- Job: send level infrared light from every side straight down into one receiver.
- Datum: the receiver's eye; heights upward along its axis.
- Held by: a 3 mm peg on that axis, hanging from a dome, its end 9 mm above the eye. The peg widens upward by 0.6 degrees a side. The part is glued on.
- Room: inside the dome, 18.6 mm across up to a height of 7.5 mm; above that the wall rounds in with a radius of 6.5 mm to a ceiling at 14 mm.
- Indoors, covered by the dome but open below to the machine's inside, from where fine dust can drift in; no load but its own weight.
- 30,000 a year.

A straight cone would turn level rays down but not gather them. I give the flank the curve of a parabola lying on its side, with its focus in the receiver's eye, and revolve it. Rays aimed at the axis, from any direction, then meet at the eye. Those that pass beside it are spread sideways: 1 mm off the axis lands 1.8 mm off the eye from the rim, and 2.6 mm off from halfway in. So only a narrow upright strip of the flank feeds the receiver.

With 5.5 mm from focus to apex, the flank is 8.3 mm high at a radius of 3.5 and 10.4 mm at the rim's radius of 7. One arc through three such points is close enough. The tip ends in a 0.6 mm flat. A rim 1 mm thick closes the top; at 14 mm across it clears the dome's rounding.

The shape is moulded in ABS, which plates well, in polished steel, then chromed to reflect. A 3.1 mm blind hole from above takes the peg and bottoms on it at 9 mm, so the peg sets the focus. The hole is masked from plating, to keep its size and let the glue hold.

The part in CadQuery (millimetres):

```python
"""Dome mirror."""

import math
import cadquery as cq

SLIGHT = 0.6
MIRROR_R, MIRROR_APEX, RECEIVER_Z, MIRROR_PEG = 7, 92, 86.5, (3, 95.5)  # the cone in the dome has its focus in the receiver


def slope(angle):
    return math.tan(math.radians(angle))


def make_dome_mirror():
    """Its hollow flank is a parabola, which folds level rays from all round down into the receiver.

    Heights count from the floor under the machine; the receiver's eye lies at z = 86.5.
    """
    p = MIRROR_APEX - RECEIVER_Z
    flank = [(r, RECEIVER_Z + math.sqrt(p * p + 2 * p * r)) for r in (0.3, MIRROR_R / 2, MIRROR_R)]
    top = flank[2][1] + 1
    hole_r = (MIRROR_PEG[0] + 0.1) / 2
    return (
        cq.Workplane("XZ")
        .moveTo(0, flank[0][1])
        .lineTo(*flank[0])
        .threePointArc(flank[1], flank[2])
        .lineTo(MIRROR_R, top)
        .lineTo(hole_r + (top - MIRROR_PEG[1]) * slope(SLIGHT), top)
        .lineTo(hole_r, MIRROR_PEG[1])
        .lineTo(0, MIRROR_PEG[1])
        .close()
        .revolve(360, (0, 0), (0, 1))
    )


result = make_dome_mirror()
```
